We need the tread for a 150 mm drive wheel that runs at 255 rpm on dry, dusty concrete and often turns on the spot. It sits on an aluminium hub. From the hub's inner end, the rim runs from 24 to 65 mm and is 136 mm in diameter, with a rib 138 mm in diameter and 8 mm wide centred at 44 mm, where the tread should touch the floor. The wheel normally presses 110 N, and about 300 N when its suspension is on its stop. Braking pulls 51 N along the tread, and it must neither creep round the rim nor walk off sideways. The yearly number is 2,000.

TPU grips concrete, wears well and can be injection-moulded straight onto the primed hub, which stands in the mould as an insert. That removes a separate fitting step. The bond holds the tread against the 51 N pull, and the rib, wrapped on both sides, keys it against sideways force.

The tread is 35 mm wide and leaves 2.5 and 3.5 mm of bare rim at its edges, where the mould can seal on metal. It is 7 mm thick over the rim and 6 mm over the rib.

The face is slightly crowned, 0.6 mm higher in the middle than at the edges. The wheel therefore touches first at 44 mm and scrubs less when it turns on the spot. The outer corners are rounded to 2.5 mm.

The part in CadQuery (millimetres):

```python
"""Tyre. Polyurethane on the hub's rim, keyed by its rib; in the hub's coordinates."""

import cadquery as cq

WHEEL_D, TYRE_W, TRACK = 150, 35, 330
HUB_X = 121

RIM_D, RIB_W, TYRE_AT = 136, 8, TRACK / 2 - HUB_X
RIB_D, RIB_EDGE = RIM_D + 2, 0.5

low, high, edge = TYRE_AT - TYRE_W / 2, TYRE_AT + TYRE_W / 2, WHEEL_D / 2 - 0.6
rib_low, rib_high = TYRE_AT - RIB_W / 2, TYRE_AT + RIB_W / 2

section = (
    cq.Sketch()
    .arc((edge, low), (WHEEL_D / 2, TYRE_AT), (edge, high))
    .segment((edge, high), (RIM_D / 2, high))
    # the groove for the hub's rib
    .segment((RIM_D / 2, rib_high))
    .segment((RIB_D / 2 - RIB_EDGE, rib_high))
    .segment((RIB_D / 2, rib_high - RIB_EDGE))
    .segment((RIB_D / 2, rib_low + RIB_EDGE))
    .segment((RIB_D / 2 - RIB_EDGE, rib_low))
    .segment((RIM_D / 2, rib_low))
    .segment((RIM_D / 2, low))
    .segment((edge, low))
    .assemble()
    .vertices(">X")
    .fillet(2.5)
    .reset()
)

result = cq.Workplane("XZ").placeSketch(section).revolve(360, (0, 0, 0), (0, 1, 0))
```
